Please design a guide that keeps a loose hose, up to 10 mm across, clear of the left side of a moving slide unit.

It sits on the unit's flat lid, which is 2 mm sheet with two M3 press-in nuts under it, 14 mm apart on a line running left to right. Taking the right-hand nut as datum, the lid ends 22 mm to the left, and the hose should pass vertically 50 mm to the left, on the same line. The hose must slide freely without being scuffed.

The unit runs 400 mm from side to side at 500 mm/s. Allow 10 N of drag from the hose in any direction. Leads and hands come near it, so nothing should catch. 200 a year.

The hose hangs 28 mm beyond the lid's edge, so this is a short cantilever. A flat bar of 6061, 70 x 26 x 10 mm, does it with no bends or welds. It is milled in two set-ups.

The eye is a 12 mm hole, which leaves a 10 mm hose 1 mm all round. There is 7 mm of metal on each side of it and 6 mm at the end. The outer corners have a 12 mm radius, so that leads slide off, and tumbling breaks the edges. For the rim of the hole that isn't enough: it takes off only 0.2 to 0.3 mm, and a hose that is dragged sideways rubs on what is left and is scuffed. Both rims of the hole are therefore milled to a 2 mm radius, one in each set-up.

Two M3 screws sit in counterbores 3.5 mm deep, which hides their 3 mm heads. At the left screw, 10 N x 36 mm on a section 20 mm wide and 10 thick gives about 1 MPa, so strength doesn't set the thickness.

The model, in build123d:

```python
"""Hose guide. The origin is the middle of its right end, on the lid; the right-hand nut, the brief's datum, lies at x = -8."""

from collections import namedtuple
from build123d import *

UP = (0, 0, 1)
RIGHT = (1, 0, 0)
REAR = (0, 1, 0)
CUT = Mode.SUBTRACT
CLEARANCE = {3: 3.4, 4: 4.5, 5: 5.5, 6: 6.6, 8: 9}
COUNTERBORE = {3: 6, 4: 8, 5: 9.5, 6: 11}
Screws = namedtuple("Screws", "head d length places")


def frame(origin, x=RIGHT, z=UP):
    return Plane(origin, x_dir=x, z_dir=z).location


def aimed(point, way):
    """The place at a point whose z axis runs along way."""
    return frame(point, REAR if abs(way[0]) > 0.5 else RIGHT if way[0] == 0 else Vector(REAR).cross(Vector(way)), way)


def screws(head, d, length, frames, points, way=UP):
    """A pattern of like screws: the points under their heads in each frame, and the way that the heads face."""
    return Screws(head, d, length, [f * aimed(p, way) for f in (frames if isinstance(frames, list) else [frames]) for p in points])


def grid(xs, ys, zs):
    return [(x, y, z) for x in xs for y in ys for z in zs]


seat_t = 6
x_pose = -11
z_h = 254
z_foot = 397
z_back_y = 596
z_lid_t = 2
guide_t, guide_w, guide_reach = 10, 26, 58
z_at = Pos(x_pose, z_back_y - seat_t, z_foot)
z_lid_at = z_at * Pos(0, 0, z_h)
guide_at = z_lid_at * Pos(-12, -18, z_lid_t)
guide_screws = screws("cap", 3, 10, guide_at, grid((-22, -8), [0], [guide_t - 3.5]))


def shape(points, holes=()):
    """A sketch inside these corners; a third number rounds that corner."""
    with BuildSketch() as sketch:
        with BuildLine():
            Polyline(*(p[:2] for p in points), close=True)
        make_face()
        for x, y, r in (p for p in points if len(p) > 2):
            fillet(sketch.vertices().sort_by_distance((x, y, 0))[0], r)
        for hole in holes:
            add(shape(hole), mode=CUT)
    return sketch.sketch


def prism(outline, axis, span, mode=Mode.ADD, holes=()):
    """Extrudes an outline over a span of that axis. The outline is (y, z) along x, (x, z) along y, (x, y) along z."""
    plane = {"x": Plane.YZ.offset(span[0]), "y": Plane.XZ.offset(-span[0]), "z": Plane.XY.offset(span[0])}[axis]
    extrude(plane * shape(outline, holes), amount=span[1] - span[0], dir={"x": RIGHT, "y": REAR, "z": UP}[axis], mode=mode)


def barrel(d, length, *points, way=UP, mode=Mode.ADD):
    """A cylinder that starts at each point and runs along way."""
    with Locations(*(aimed(p, way) for p in points or [(0, 0, 0)])):
        Cylinder(d / 2, length, align=(Align.CENTER, Align.CENTER, Align.MIN), mode=mode)


def revolved(profile, places=None, mode=Mode.ADD):
    """Revolves (radius, z) about the z axis of each place."""
    solid = Solid.revolve((Plane.XZ * shape(profile)).face(), 360, Axis.Z)
    with Locations(*(places or [Location()])):
        add(solid, mode=mode)


def seen_from(origin, places):
    return [origin.inverse() * p for p in places]


def clearance(origin, *patterns, sunk=0):
    """Clearance holes for these screws in the piece that stands at origin: countersunk for sunk heads, or counterbored so deep."""
    for head, d, length, places in patterns:
        r, wide = CLEARANCE[d] / 2, d + 0.25 if head == "button" else COUNTERBORE.get(d, 0) / 2
        mouth = [(1.12 * d, 0), (r, r - 1.12 * d)] if head == "sunk" else [(wide, sunk), (wide, 0), (r, 0)] if sunk else [(r, 0)]
        revolved([(0, sunk), *mouth, (r, -length), (0, -length)], seen_from(origin, places), CUT)


with BuildPart() as part:
    prism([(0, -guide_w / 2, 2), (0, guide_w / 2, 2), (-guide_reach - 12, guide_w / 2, 12), (-guide_reach - 12, -guide_w / 2, 12)], "z", (0, guide_t))
    barrel(12, guide_t, (-guide_reach, 0, 0), mode=CUT)
    fillet([edge for edge in part.edges() if edge.is_closed], 2)  # both rims of the eye, over which the hose is dragged
    clearance(guide_at, guide_screws, sunk=4)

result = part.part
```
